Small fixing points hold the sheet covers of an equipment bay on a site machine. Datum: the inner face of the bay's side wall and the frame's front plane.

- Welded to the wall, which is 3 mm mild steel.
- The cover, 2 mm aluminium, lies on the front plane.
- An M5 x 10 button-head screw goes in from the front, 10 mm from the wall.
- Nothing may stand in front of that plane. Behind it, 12 mm is free; then comes a 6 mm vacuum hose that runs along the wall, its axis 19 mm from it.
- The screw must stay tight under vibration and be opened for each battery change.
- Four in each machine: 480 a year.

A thread in the 3 mm wall's edge is impossible, so the screw needs a block of its own: 20 x 18 mm, laser-cut from 8 mm S235, which welds well to the wall.

The hole is at its middle, 10 mm from the wall. The screw reaches 8 mm below the cover, so the thickness uses all of it. The upper 3.5 mm is opened to 5.5 mm and only the lower 4.5 mm is tapped. The screw then stretches over 2 + 3.5 = 5.5 mm, more than its diameter, and keeps its tension better than one gripped right under a thin sheet.

The two corners at the wall stay square for a full seam; the free ones are rounded to 6 mm. The hole is drilled and tapped after welding, so it sits where the cover needs it.

The part in build123d (millimetres):

```python
"""Cover tab. The wall's inner face is at x = -10, the frame's front plane at z = 8; the hole's axis is Z."""

from build123d import *

CLEAR = {3: 3.4, 4: 4.5, 5: 5.5, 6: 6.6, 8: 9, 10: 11, 12: 13}
TAB_NECK = 3.5
TAB_L, TAB_W, TAB_T = 20, 18, 8
HANGING = (Align.CENTER, Align.CENTER, Align.MAX)


def outline(corners, plane=Plane.XY):
    """A face through corners (x, y), or (x, y, radius) where it is rounded."""
    if sum(a[0] * b[1] - b[0] * a[1] for a, b in zip(corners, corners[1:] + corners[:1])) < 0:
        corners = corners[::-1]
    with BuildSketch(plane) as face:
        Polygon(*[c[:2] for c in corners], align=None)
        for c in corners:
            if len(c) > 2:
                fillet(face.vertices().sort_by_distance((c[0], c[1], 0))[0], c[2])
    return face.sketch


def holes(places, d, depth):
    """Holes that go down from each place."""
    with Locations(*places):
        Cylinder(d / 2, depth, align=HANGING, mode=Mode.SUBTRACT)


with BuildPart() as tab:
    extrude(outline([(-TAB_L / 2, -TAB_W / 2), (TAB_L / 2, -TAB_W / 2, 6), (TAB_L / 2, TAB_W / 2, 6), (-TAB_L / 2, TAB_W / 2)]), TAB_T)
    holes([(0, 0, TAB_T)], 5, TAB_T)
    holes([(0, 0, TAB_T)], CLEAR[5], TAB_NECK)

result = tab.part
```
